This panel is the floor of a fish cage on an underwater vehicle; 12 are needed a year. Measure x from the cage's centre line and y rearwards from the front wall's outer face. The floor fills the space from the front wall's back at y = 20 to the door at y = 1,200, and between polyethylene side walls at x = ±510, which have housings 8 mm deep. Under it run a 30 mm keel at x = 0 and 20 mm cross bearers at y = 268, 496, 724 and 952, all polyethylene. M6 screws hold a steel sill at x = ±100 and ±350, y = 1,180, and gas spring brackets at x = ±444.5, y = 1,085 and 1,115. Two 3.2 kg weights hang from M6 bolts at x = ±50 and ±170, y = 1,122. On the crane, 300 kg of fish lie on the rear 840 mm. Sea water must drain, but fish 60 mm deep must stay in.

HDPE suits this floor: it floats, doesn't corrode and can be welded to walls, keel and bearers. It is milled from 15 mm sheet, 1,036 mm wide, so that each side enters its housing by the full 8 mm.

The catch presses with 2,943 N / (0.84 × 1.02 m²) = 3.4 kPa. Across the 228 mm bearer pitch that bends the sheet to about 1 MPa, even where a row of holes leaves 41 of every 76 mm. The thickness also serves as the upper flange of each bearer.

The drain holes are 35 mm, well under a 60 mm fish. Their rows stop short of the bearers and the keel, which keeps the weld lines whole, and holes too near the weights' and brackets' screws are left out.

Sill and bracket screws pass through 6.6 mm holes. The weights' bolts get 8 mm holes for pressed-in tee nuts, because a thread cut in HDPE would strip.

The model, in build123d:

```python
"""Floor."""

import math
from build123d import *

SIDES = (-1, 1)
CLEAR = {3: 3.4, 4: 4.5, 6: 6.6, 8: 9, 10: 11, 12: 13.5, 16: 17.5}
TEE_NUT = {6: (8, 11, 18, 1.5), 8: (10, 12, 22, 1.5), 10: (12, 13, 25, 2)}  # its hole, the barrel's length, the flange and its thickness
CAGE_W = 1080
CAGE_L = 1300
SIDE_T, WALL_T, DECK_T = 30, 20, 15
PROUD = 40  # the side walls stand out past the front wall
INNER = CAGE_W / 2 - SIDE_T
MID_Y = CAGE_L / 2 - PROUD
GROOVE_DEPTH = 8
PANEL_W = 2 * (INNER + GROOVE_DEPTH)
DECK_END = 1200
SLOT_PITCH = 228
SLOT_YS = [MID_Y + k * SLOT_PITCH for k in range(-2, 3)]
FRONT_HOLE = 35
DECK_PITCH = 76  # drain holes in floor and roof
SILL_SCREW_Y = 1180
SILL_SCREW_XS = (100, 350)
STRUT_X = 480
STRUT_FLOOR_Y = 1100
STRUT_DOOR_Z = 500
STRUT_SCREWS = (15, 30)
STRUT_EYE = 10
WEIGHT_XS = (-110, 110)
WEIGHT_Y = 1122
WEIGHT_SCREW = 60


def clear_of(holes, others, room):
    return [h for h in holes if all(math.dist(h, o) > room for o in others)]


def nut_holes(nuts):
    """The holes, by diameter, for tee nuts that are listed by thread."""
    return {TEE_NUT[m][0]: points for m, points in nuts.items()}


STRUT_FACE = STRUT_X - STRUT_EYE / 2 - 0.5
STRUT_FLOOR_HOLES, STRUT_DOOR_HOLES = (
    [(s * (STRUT_FACE - STRUT_SCREWS[1]), at + k * STRUT_SCREWS[0]) for s in SIDES for k in SIDES] for at in (STRUT_FLOOR_Y, STRUT_DOOR_Z)
)
WEIGHT_HOLES = [(x + s * WEIGHT_SCREW, WEIGHT_Y) for x in WEIGHT_XS for s in SIDES]
SILL_HOLES = [(s * x, SILL_SCREW_Y) for s in SIDES for x in SILL_SCREW_XS]
FLOOR_HOLES = clear_of([(s * (k + 0.75) * DECK_PITCH, y + j * DECK_PITCH * 0.9) for s in SIDES for k in range(6) for y in SLOT_YS for j in (-1, 0, 1)], STRUT_FLOOR_HOLES + WEIGHT_HOLES, 35)
FLOOR_NUTS = {6: WEIGHT_HOLES}
FLOOR_DRILLED = {CLEAR[6]: STRUT_FLOOR_HOLES + SILL_HOLES, **nut_holes(FLOOR_NUTS)}


def panel_outline(width, low, high):
    with BuildSketch() as outline:
        with Locations((0, (low + high) / 2)):
            Rectangle(width, high - low)
    return outline.sketch


with BuildPart() as floor:
    extrude(panel_outline(PANEL_W, WALL_T, DECK_END), DECK_T)
    with BuildSketch():
        for d, holes in ((FRONT_HOLE, FLOOR_HOLES), *FLOOR_DRILLED.items()):
            with Locations(*holes):
                Circle(d / 2)
    extrude(amount=DECK_T, mode=Mode.SUBTRACT)

result = floor.part
```
